- Last gear of a floor robot's side brush drive; it has to turn the brush below the gearbox.
- Datum: its axis, heights from the floor.
- Driven by an acetal pinion: module 0.8, 13 teeth, profile shift +0.3, centres 15.6 mm apart; teeth available from z 30 to 34.8.
- Bush in the case: z 29.6 down to 18, bore 8.2 mm, tapering 0.6° a side.
- Brush hub: takes its drive on two flats, z 10.2 to 16, that stand 5.48 mm apart at the foot and 5.6 at the top. Two fingers on opposite faces spring in to 2.34 mm from the axis, z 14.2 to 15.6, and must hold the brush until it is pulled off.
- 140 rpm; 0.04 N m, and 0.4 when snagged.
- Dust and hair from below. Yearly need: 300,000.

One piece does it all: gear, shaft and square. A steel shaft would need a knurl and a press step, and at 140 rpm it would gain little.

I choose PA6, which runs well against an acetal pinion and takes shocks. The gear has 26 teeth, shifted by -0.3 to suit the pinion. At a snag they carry 0.4 / 0.0104 = 38 N, or about 33 MPa at the root.

The shaft starts at 8 mm and tapers 0.6° like its bush, so it draws from the mould and keeps 0.1 mm of play all the way down. The 5.4 mm square has a notch 0.45 deep on each of its four faces, at z 14 to 15.7. The two fingers fill only two of them, but the square also enters the hub a quarter turn off; with plain faces there, only friction would hold the brush. The notches leave a 4.5 mm square, and 400 / (0.208 × 4.5³) = 21 MPa in torsion. The hub's flats drive on the full faces below them, from z 10.3 to 14. Two slides that draw along the square's diagonal form all four notches.

Holes cored from both ends keep the walls even and leave a 2 mm web between them.

The model, in FreeCAD:

```python
"""Brush gear. The side brush's last gear, in one piece with its shaft and square; the brush clicks into two of its four notches."""

from math import acos, cos, degrees, pi, radians, sin, tan

import FreeCAD as App
import Part
from FreeCAD import Vector

SIDES = (1, -1)  # left, right


def step(start, length, angle):
    return start + Vector(length * cos(radians(angle)), length * sin(radians(angle)), 0)


WALL = 3
CASE_WALL = 1.6
STEEP = 0.6
FLOOR_Z = 25
FLOOR_TOP = FLOOR_Z + WALL
SHIFT, BACKLASH = 0.3, 0.08
BRUSH_GEAR = (0.8, 26)
ARM_INSIDE = 14.7
OUTPUT_Z = 9.5
OUTPUT_TOP = 14.3
BRUSH_FACE = FLOOR_TOP + CASE_WALL + ARM_INSIDE
BRUSH_SHAFT_D = 8
BRUSH_SQUARE = 5.4
BRUSH_TOP = 16
BRUSH_NOTCH, BRUSH_FOOT = (14, 15.7, 0.45), 9  # notches in the square for the hub's fingers: foot, head, depth


def teeth(gear, shift, z0):
    """Involute teeth of 20 degrees; the first points along x."""
    m, z = gear
    pitch, alpha = m * z / 2, radians(20)
    base, tip, root = pitch * cos(alpha), pitch + m * (1 + shift), pitch - m * (1.25 - shift)
    start = max(base, root)

    def half(r):
        roll = acos(min(base / r, 1))
        return degrees((pi / 2 + 2 * shift * tan(alpha) - BACKLASH) / z + tan(alpha) - alpha - tan(roll) + roll)

    flank = [(r, half(r)) for r in (start, start + 0.4 * (tip - start), tip)]
    edges = []
    for k in range(z):
        at = lambda r, angle: step(Vector(0, 0, z0), r, k * 360 / z + angle)
        rise, fall = [at(r, -a) for r, a in flank], [at(r, a) for r, a in flank[::-1]]
        edges += [Part.Arc(*rise).toShape(), Part.makeLine(rise[2], fall[0]), Part.Arc(*fall).toShape()]
        gap = [fall[2], at(root, half(start)), at(root, 360 / z - half(start)), at(start, 360 / z - half(start))]
        edges += [Part.makeLine(a, b) for a, b in zip(gap, gap[1:]) if a.distanceToPoint(b) > 1e-6]
    return Part.Face(Part.Wire(edges))


def tapered_disc(d, z0, z1, taper):
    """A round shank from z0 down to z1; it narrows on the way."""
    height = z0 - z1
    return Part.makeCone(d / 2, d / 2 - height * tan(radians(taper)), height, Vector(0, 0, z0), Vector(0, 0, -1))


def tapered_square(flats, z0, z1, taper):
    """A square shank from z0 down to z1; it narrows on the way."""
    wires = []
    for z, h in ((z0, flats / 2), (z1, flats / 2 - (z0 - z1) * tan(radians(taper)))):
        wires.append(Part.makePolygon([Vector(x, y, z) for x, y in ((-h, -h), (h, -h), (h, h), (-h, h), (-h, -h))]))
    return Part.makeLoft(wires, True, True)


def output_wheel(gear, z0, z1, hub):
    """Teeth on a rim, with a thinner web between rim and hub."""
    rim = gear[0] * (gear[1] / 2 - 3.8)
    wheel = teeth(gear, -SHIFT, z0).extrude(Vector(0, 0, z1 - z0))
    for face, way in ((z0, 1), (z1, -1)):
        base, axis = Vector(0, 0, face), Vector(0, 0, way)
        recess = Part.makeCone(rim, rim - 0.3, 1.2, base, axis)
        wheel = wheel.cut(recess.cut(Part.makeCone(hub, hub + 0.3, 1.2, base, axis)))
    return wheel


foot, (z0, z1, depth) = BRUSH_FACE - OUTPUT_TOP, BRUSH_NOTCH
part = output_wheel(BRUSH_GEAR, foot, BRUSH_FACE - OUTPUT_Z, 5)
part = part.fuse(Part.makeCylinder(5, 0.3, Vector(0, 0, foot - 0.3)))
part = part.fuse(tapered_disc(BRUSH_SHAFT_D, foot - 0.3, BRUSH_TOP, STEEP))
part = part.fuse(tapered_square(BRUSH_SQUARE, BRUSH_TOP, BRUSH_FOOT + 1.3, STEEP))
part = part.fuse(tapered_square(BRUSH_SQUARE - 0.12, BRUSH_FOOT + 1.3, BRUSH_FOOT + 0.3, 30))
part = part.removeSplitter()

face = BRUSH_SQUARE / 2
for side in SIDES:
    corners = [(face - depth, z0 + 0.2), (face + depth, z0 - 0.2), (face + depth, z1), (face - depth, z1)]
    points = [Vector(-5, side * y, z) for y, z in corners]
    notch = Part.Face(Part.makePolygon(points + points[:1])).extrude(Vector(10, 0, 0))
    part = part.cut(notch)
    # the other two faces, for a brush fitted a quarter turn off
    part = part.cut(notch.rotated(Vector(0, 0, 0), Vector(0, 0, 1), 90))

part = part.cut(tapered_disc(4.2, BRUSH_FACE - OUTPUT_Z, BRUSH_TOP + 1.5, STEEP))
part = part.cut(Part.makeCylinder(1, BRUSH_TOP - 0.5 - BRUSH_FOOT, Vector(0, 0, BRUSH_FOOT)))

result = part.removeSplitter()
Part.show(result)
```
